Full magazines wait on a flat shelf inside the machine, and a pusher moves them back onto a lift. A guide on either side keeps them straight. Each magazine is 240 mm wide, 86 deep and 68 high; two stand one behind the other on a shelf 229 deep. The guiding faces are to be 241 apart. Beside the right-hand guide runs the pusher's carriage, 12.5 from the guiding face, and the pusher's arm crosses over that guide 16 above the shelf. The pusher moves at 20 mm/s and gives at most 400 N. If a magazine catches at one corner while the arm bears on its other side, 119 off the middle, it twists against the guides with 400 x (120 + 119) / 86 = 1,110 N. The room is clean and dry, at 20 to 26 °C. With two in each machine we need 80 a year.

A plain bar does this job, and being symmetrical it serves both sides. It is 10 mm wide, which leaves 2.5 to the carriage, and 12 high, which leaves 4 under the pusher's arm. Two M4 screws, 160 apart, hold it from above. Their heads are sunk 4.5, because a 4 high head on top would reach 16 and meet the arm. At 224 long the bar guides both magazines, 172 together, over nearly the whole shelf, and its rounded ends lead them in. A jam of 1,110 N at the top edge tries to tip the bar about its outer edge and pulls on a screw with about 1,110 x 12 / 5 = 2.7 kN, which an M4 carries. The bar is milled from 6061-T6 aluminium plate and anodised.

The part in CadQuery (millimetres):

```python
"""Shelf guide."""

import cadquery as cq


def pair(across, along, x=0, y=0):
    """Two points opposite each other about (x, y)."""
    return [(x - across / 2, y - along / 2), (x + across / 2, y + along / 2)]


CLEARANCE = {3: 3.4, 4: 4.5, 5: 5.5, 6: 6.6, 8: 9, 10: 11, 12: 13.5, 16: 17.5}
COUNTERBORE = {3: 6, 4: 7.5, 5: 9.5, 6: 11, 8: 14, 10: 18, 12: 20, 16: 26}
SHELF_GUIDE_PITCH = 160

guide = (
    cq.Workplane("XY")
    .box(10, 224, 12, centered=(True, True, False))
    .edges("|Z")
    .fillet(3)
    .faces(">Z")
    .workplane(origin=(0, 0, 12))
    .pushPoints(pair(0, SHELF_GUIDE_PITCH))
    .cboreHole(CLEARANCE[4], COUNTERBORE[4], 4.5)
)

result = guide
```
